A palletizing arm stands on a pedestal in the middle of a welded floor frame. This member carries one side of the pedestal between two cross beams.

- The cross beams are parallel, with 270 mm between their facing sides. They are 100 mm deep and their tops are level.
- A steel pad, 44 mm wide, 340 mm long and 12 mm thick, is welded along the middle of the member. Its underside lies level with the cross beams' tops, and it overlaps both of them. It needs room for a 6 mm weld along each side.
- The arm's overturning moment and weight press on the pad with 8 kN, or pull it up with 5 kN as the arm turns.
- The floor is 177 mm below the cross beams' tops. Keep 40 mm clear of it.
- Indoors, painted with the frame.
- 200 a year.

The member bridges 270 mm and has to give the pad a flat, weldable top. I saw it square from S235 box tube, 80 × 100 × 4. The 100 depth matches the cross beams, so the end welds run down their full sides.

The 80 width is set by the pad. With outside corners of radius 8 the flat is 64 wide, which leaves 10 mm beside a 44 pad for a 6 mm weld.

Strength is not the limit. Taking all 8 kN at mid-span on simple supports gives 8,000 × 270 / 4 = 540 Nm. The section modulus is about 40 cm³, so the stress is 14 MPa. A thinner wall would carry that too, but 4 mm is easier to weld to a thick pad. There are no holes and no mitres: two saw cuts finish it.

CAD program (OpenSCAD, mm):

```openscad
// Pad beam.

$fn = 96;

BEAM_W = 80;
BEAM_H = 100;
BEAM_T = 4;
BEAM_R = 8;
CROSS_BEAMS = [-480, -175, 175];  // the last two carry a short beam under each pad of the pedestal
PAD_BEAM_L = CROSS_BEAMS[2] - CROSS_BEAMS[1] - BEAM_W;
eps = 0.01;

module oblong(w, h, r) {
    offset(r) square([w - 2 * r, h - 2 * r], center = true);
}

// Box tube along x from 0.
module tube_beam(length, w = BEAM_W, h = BEAM_H, t = BEAM_T, r = BEAM_R) {
    rotate([90, 0, 90])
        difference() {
            linear_extrude(length) oblong(w, h, r);
            translate([0, 0, -eps])
                linear_extrude(length + 2 * eps) oblong(w - 2 * t, h - 2 * t, r - t);
        }
}

tube_beam(PAD_BEAM_L);
```
